- Purpose: ends the outward swing of an exoskeleton leg at 0 and 50°.
- Datum: the swing axis at the hip block's underside; r outward, z up.
- A disc turns with the leg. It has two rims of 44 mm diameter, at z = 57.5–62.5 and 68.5–73.5, and a 37.6 mm waist between them. A wide notch in both rims leaves room for a 5 mm thick stop.
- The fixed block has a slot 5.3 mm wide from r = 22.5 to its face at r = 35, open upward from z = 57. An 8 mm bore at r = 27.5 goes down to z = 18.
- A lid covers z = 74–82. Its slot, 6 mm wide, runs outward from r = 24.5 and is open to the hand.
- Load: 100 N sideways on a raised knee 0.5 m from the axis, 50 N·m.
- 200 a year.

The block already has a slot and a bore, so a flat blade dropped in from above needs no screw. I cut it from 5 mm stainless 304, which needs no coating where it shows in the lid.

Its nose reaches in to r = 19.5, which clears the disc's waist by 0.7 mm and overlaps the rims by 2.5 mm. It is 16 mm high and so meets both rims. At a mean radius of 20.75 mm, 50 N·m makes 2.4 kN; over 2.5 × 9.5 mm that is about 100 MPa, half of what 304 bears before it yields.

A foot 6 mm wide stands on the floor of the bore: 6 × 5 mm has a diagonal of 7.8 mm and just enters. The lid lies on top of the nose, so the key cannot rise. Its head stands in the lid's slot, to 0.5 mm below the top, with a 6 mm rounded corner for the hand. Tumbling smooths the cut edges.

CAD program (OpenSCAD, mm):

```openscad
// Stop key: X is the brief's r, out from the swing axis, and Y its z, up from the block's underside; Z runs across the blade from its middle.

$fn = 96;

HIP_BLOCK_D = 70;
HIP_BLOCK_H = 74;
LID_T = 8;
LID_EDGE = 6;
DISC_T = 16;
DISC_RIM = 5;
LATCH_T = 5;
LATCH_NOSE = 19.5;
LATCH_R = 27.5;
LATCH_FLOOR = 18;

nose = DISC_T;
foot = [[-3, 0], [3, 0]];

face = HIP_BLOCK_D / 2;
top = HIP_BLOCK_H + LID_T - 0.5;
head = HIP_BLOCK_H - DISC_RIM;

// The quarter round of an upper right corner, from its side to its top.
function rounded(x, y, r) =
    [for (i = [0 : $fn / 4]) let (a = i * 360 / $fn) [x - r + r * cos(a), y - r + r * sin(a)]];

module key() {
    linear_extrude(LATCH_T, center = true)
        polygon(concat(
            [[LATCH_NOSE, HIP_BLOCK_H], [LATCH_NOSE, HIP_BLOCK_H - nose], [LATCH_R - 3, HIP_BLOCK_H - nose]],
            [for (p = foot) [LATCH_R + p[0], LATCH_FLOOR + p[1]]],
            [[LATCH_R + 3, head], [face, head]],
            rounded(face, top, LID_EDGE),
            [[LATCH_R + 0.5, top], [LATCH_R + 0.5, HIP_BLOCK_H]]
        ));
}

key();
```
